A belt pulley's shaft turns at up to 143 rpm in a housing, and a cover on the housing's side must carry one of its bearings; 72 are needed a year. Taking the shaft's axis and the housing's side face as datum, the housing offers a 78 mm bore and M5 threads on an 83 × 88 mm rectangle in a face of 94 × 102 mm, and the sealed 6004 bearing (20 × 42 × 12 mm), already pressed on the shaft, starts 2 mm inside that face. The bearing carries 1.6 kN across the shaft and must not be squeezed lengthwise, the 20 mm shaft runs on outward in some positions, and the air is damp.

Alignment comes first, so the cover centres itself: a 77.94 mm spigot, 2 mm long, enters the housing's bore. The bearing seat is bored concentric with it.

The seat is 42.01 mm in diameter, so the bearing slides in by hand, and 12.15 mm deep for a 12 mm ring. That 0.15 mm of float keeps the screws from loading the balls. Pressure on the seat is 1,600 / (42 × 12) = 3 MPa, easy for 6061.

The plate is 14 mm thick, which leaves a 3.85 mm lip behind the bearing. A 30 mm eye in the lip lets a longer shaft pass, so the same cover serves short and long shafts; the bearing's own seals keep dirt out. The four screw heads are sunk 6 mm, and the outline matches the housing's face. All of it is milled from plate.

The model, in build123d:

```python
"""Lift cover."""

import math
from collections import namedtuple
from functools import cache
from types import SimpleNamespace
from build123d import *

PITCH = {3: 0.5, 4: 0.7, 5: 0.8, 6: 1.0, 8: 1.25, 10: 1.5, 12: 1.75, 16: 2.0}  # ISO metric coarse threads
CLEAR = {3: 3.4, 4: 4.5, 5: 5.5, 6: 6.6, 8: 9, 10: 11, 12: 13.5, 16: 17.5}  # clearance holes
COUNTERBORE = {3: 6, 4: 7.5, 5: 9, 6: 11, 8: 14}
SUNK_HEAD = 2.24  # ISO 10642, times the thread
LEAD_IN = 0.5
PX = (1, 0, 0)
PY = (0, 1, 0)
PZ = (0, 0, 1)
NZ = (0, 0, -1)
LIFT = SimpleNamespace(
    name="Lift", width=80, height=85, length=2384, axis=47,  # the pulleys' axis, from the back
    channel=57, floor=30, hollow=(45, 9.5, 17), port=(16, 25), port_m=6, port_screw=25, grooves=((22, 12), (45, 4), (68, 4)), groove_w=8,
    rail=(20, 17.5), rail_pitch=60, rail_m=5, rail_seat=9, block=(44, 30, 77.5), block_holes=(32, 36), block_m=5, block_seat=10, block_pitch=150,  # size 20 ball rail
    carriage=230, top=100, neck=55, tunnel=(45, 77, 84), pad=(66, (-90, -30, 30, 90)), pad_m=6,
    teeth=42, tooth_pitch=5, pulley_d=65.6, belt=(40, 1.6),  # AT5
    clamp=30, clamp_seat=94, clamp_m=4, clamp_holes=47, toothed_t=6, tension_m=6, tension_y=90, spacer=4, magnet_y=68,
    housing=(52, 102), bore=78, window=(45, 28.5, 37.5, 36), window_r=4.2, seat=9,
    cover_t=14, cover_m=5, cover_holes=(83, 88), cover_eye=30, spigot=2,
    bearing=(20, 27, 42, 12), journal=24, key=(8, 7, 32, 4), stub=34,  # 6004; DIN 6885 key
    buffer=(50, 22, 45), buffer_y=61, buffer_m=6, buffer_stud=9, free=8, limit=6,  # a pair of buffers takes 23 J in 13 of the 15 that they may give
    neck_d=(66, 46), neck_length=88, neck_pcd=56, neck_m=5, neck_window=(30, 16),
    flange=(90, 12), pilot=60, gear_pcd=78, gear_m=6, gear_shaft=20, gear_ring=41, gear_body=(80, 101), adapter=(90, 27), ratio=20,
    motor=(80, 14, 121, 23), motor_pilot=70, motor_pcd=90, motor_m=6, motor_shaft=19, plug_at=70,
    coupling=(42, 65), cross_coupling=(50, 62), cross_d=40, cross_wall=2)
ARM = SimpleNamespace(
    name="Arm", width=46, height=46, length=1373, axis=26,  # 38 of the length is run-out that the axis needs
    channel=34, floor=21, hollow=(19, 6, 12), port=(8.5, 17), port_m=4, port_screw=12, grooves=((17, 2), (34, 2)), groove_w=4,
    rail=(15, 10), rail_pitch=40, rail_m=3, rail_seat=5.5, block=(32, 16, 42), block_holes=(25, 20), block_m=3, block_seat=16.5, block_pitch=48,  # size 15 miniature ball rail
    carriage=78, top=58, neck=32, tunnel=(19, 40, 44), pad=(37, (-24, 24)), pad_m=4,
    teeth=33, tooth_pitch=3, pulley_d=31.1, belt=(16, 1.2),  # AT3
    clamp=18, clamp_seat=52, clamp_m=3, clamp_holes=24, toothed_t=4, tension_m=3, tension_y=48, spacer=2, magnet_y=41.5,
    housing=(28, 54), bore=38, window=(22, 13.5, 19, 21), window_r=2.6, seat=4,
    cover_t=9, cover_m=3, cover_holes=(44, 45), cover_eye=16, spigot=2,
    bearing=(10, 13.8, 22, 6), journal=12, key=(4, 4, 14, 2.5), stub=22,  # 6900; DIN 6885 key
    buffer=(32, 10, 20), buffer_y=48.5, buffer_m=3, buffer_stud=5, free=10, limit=8,  # a pair of buffers takes 9 J in 9
    neck_d=(40, 26), neck_length=68, neck_pcd=33, neck_m=3, neck_window=(20, 10),
    flange=(72, 10), pilot=40, gear_pcd=62, gear_m=5, gear_shaft=12, gear_ring=34, gear_body=(60, 51), adapter=(62, 22), ratio=5,
    motor=(60, 12, 110, 11), motor_pilot=50, motor_pcd=70, motor_m=4, motor_shaft=14, plug_at=90,
    coupling=(25, 34), cross_coupling=(32, 44), cross_d=16, cross_wall=2)
NECK_PILOT = 2
BEARING_FLOAT = 0.15
Bore = namedtuple("Bore", "at along d depth tap blind head sink", defaults=(False, False, None, None))
STANDING = (Align.CENTER, Align.CENTER, Align.MIN)


def cleared(m, points, along, depth, head=0, sunk=False):
    """Clearance holes for screws; head: the depth of a counterbore."""
    return [Bore(p, along, CLEAR[m], depth, head=(COUNTERBORE[m], head) if head else None, sink=round(SUNK_HEAD * m + 0.1, 1) if sunk else None) for p in points]


def facing(at, way):
    """The place at a point whose Z points the given way."""
    return Location(Plane(origin=at, z_dir=way))


def cut_holes(holes):
    """Cuts the holes into the part that is being built. Under a blind thread the tap drill goes three pitches on."""
    kinds = {}
    for h in holes:
        kinds.setdefault(h[2:], []).append(facing(h.at, h.along))
    for (d, depth, tap, blind, head, sink), places in kinds.items():
        with Locations(*places):
            Cylinder(d / 2, depth, align=STANDING, mode=Mode.SUBTRACT)
            if tap and blind:
                Cylinder(round(d - PITCH[d], 1) / 2, depth + 3 * PITCH[d], align=STANDING, mode=Mode.SUBTRACT)
            if head:
                Cylinder(head[0] / 2, head[1], align=STANDING, mode=Mode.SUBTRACT)
            if sink:
                Cone(sink / 2, d / 2, (sink - d) / 2, align=STANDING, mode=Mode.SUBTRACT)


def boss(d, length, at=(0, 0, 0), way=PZ, mode=Mode.ADD):
    """A cylinder that stands on a point."""
    with Locations(facing(at, way)):
        Cylinder(d / 2, length, align=STANDING, mode=mode)


def lead_in(d, at, way):
    """Chamfers the mouth of a bore."""
    with Locations(facing(at, way)):
        Cone(d / 2 + LEAD_IN, d / 2, LEAD_IN, align=STANDING, mode=Mode.SUBTRACT)


def span(width, middle=0):
    return middle - width / 2, middle + width / 2


def grid(xs, ys, z=0):
    return [(x, y, z) for x in xs for y in ys]


def polar(r, angle, centre=(0, 0)):
    return centre[0] + r * math.cos(math.radians(angle)), centre[1] + r * math.sin(math.radians(angle))


def circle_of(count, d, z=0, start=0):
    return [(*polar(d / 2, start + k * 360 / count), z) for k in range(count)]


def corner_arc(before, here, behind, radius):
    """Start, middle and end of the arc that rounds a corner."""
    a, b = (before - here).normalized(), (behind - here).normalized()
    half = math.radians(a.get_angle(b)) / 2
    return [here + a * (radius / math.tan(half)), here + (a + b).normalized() * (radius / math.sin(half) - radius), here + b * (radius / math.tan(half))]


def outline(corners):
    """A sketch from corners (x, y) or (x, y, radius)."""
    points = [Vector(*c[:2]) for c in corners]
    stops = [corner_arc(points[k - 1], points[k], points[(k + 1) % len(points)], c[2]) if len(c) > 2 and c[2] else [points[k]] for k, c in enumerate(corners)]
    edges = [Edge.make_three_point_arc(*s) for s in stops if len(s) == 3]
    edges += [Edge.make_line(s[-1], t[0]) for s, t in zip(stops, stops[1:] + stops[:1]) if (s[-1] - t[0]).length > 1e-6]
    face = Face(Wire(edges))
    return Sketch() + (face if face.normal_at().Z > 0 else -face)


def rounded(x, y, radius=0):
    return outline([(x[0], y[0], radius), (x[1], y[0], radius), (x[1], y[1], radius), (x[0], y[1], radius)])


def prism(sketch, axis, limits, mode=Mode.ADD):
    """Extrudes a sketch between two coordinates. Its own axes are (y, z) along X, (x, z) along Y, and (x, y) along Z."""
    plane, way = {"X": (Plane.YZ, PX), "Y": (Plane.XZ, PY), "Z": (Plane.XY, PZ)}[axis]
    extrude(Pos(Vector(way) * min(limits)) * (plane * sketch), amount=abs(limits[1] - limits[0]), dir=way, mode=mode)


def turned(profile, mode=Mode.ADD):
    """Revolves corners (radius, z) about Z."""
    revolve(Plane.XZ * outline(profile), Axis.Z, mode=mode)


UNITS = {"Lift": LIFT, "Arm": ARM}


def sized(make):
    """Builds a belt unit's piece once for each size."""
    once = cache(lambda name, *words: make(UNITS[name], *words))
    return lambda u, *words: once(u.name, *words)


def cover_holes(u):
    return cleared(u.cover_m, grid(span(u.cover_holes[0]), span(u.cover_holes[1]), u.cover_t), NZ, u.cover_t, head=u.cover_m + 1)


def bearing_seat(u):
    """Diameter and depth. H7, and deeper than the ring is wide: it slides in by hand, and the covers put no load on the balls."""
    return u.bearing[2] + 0.01, u.bearing[3] + BEARING_FLOAT


def neck_screw_holes(u):
    return cleared(u.neck_m, circle_of(4, u.neck_pcd, -u.spigot, 45), PZ, u.cover_t + u.spigot, head=u.neck_m + 1 + u.spigot)


@sized
def make_cover(u, drive=False):
    """Its spigot centres in the housing and holds a bearing. The drive's cover also centres and carries the coupling housing, or the holding brake."""
    (seat, wide), spigot = bearing_seat(u), u.bore / 2 - 0.03
    with BuildPart() as cover:
        prism(rounded(span(2 * u.axis), span(u.housing[1]), 1), "Z", (0, u.cover_t))
        turned([(0, 0), (0, -u.spigot), (spigot - LEAD_IN, -u.spigot), (spigot, LEAD_IN - u.spigot), (spigot, 0)])
        boss(seat, wide, (0, 0, -u.spigot), mode=Mode.SUBTRACT)
        lead_in(seat, (0, 0, -u.spigot), PZ)
        boss(u.cover_eye, u.cover_t, mode=Mode.SUBTRACT)
        if drive:
            boss(u.neck_d[0], NECK_PILOT, (0, 0, u.cover_t), NZ, Mode.SUBTRACT)
        cut_holes(cover_holes(u) + (neck_screw_holes(u) if drive else []))
    return cover.part


result = make_cover(LIFT)
```
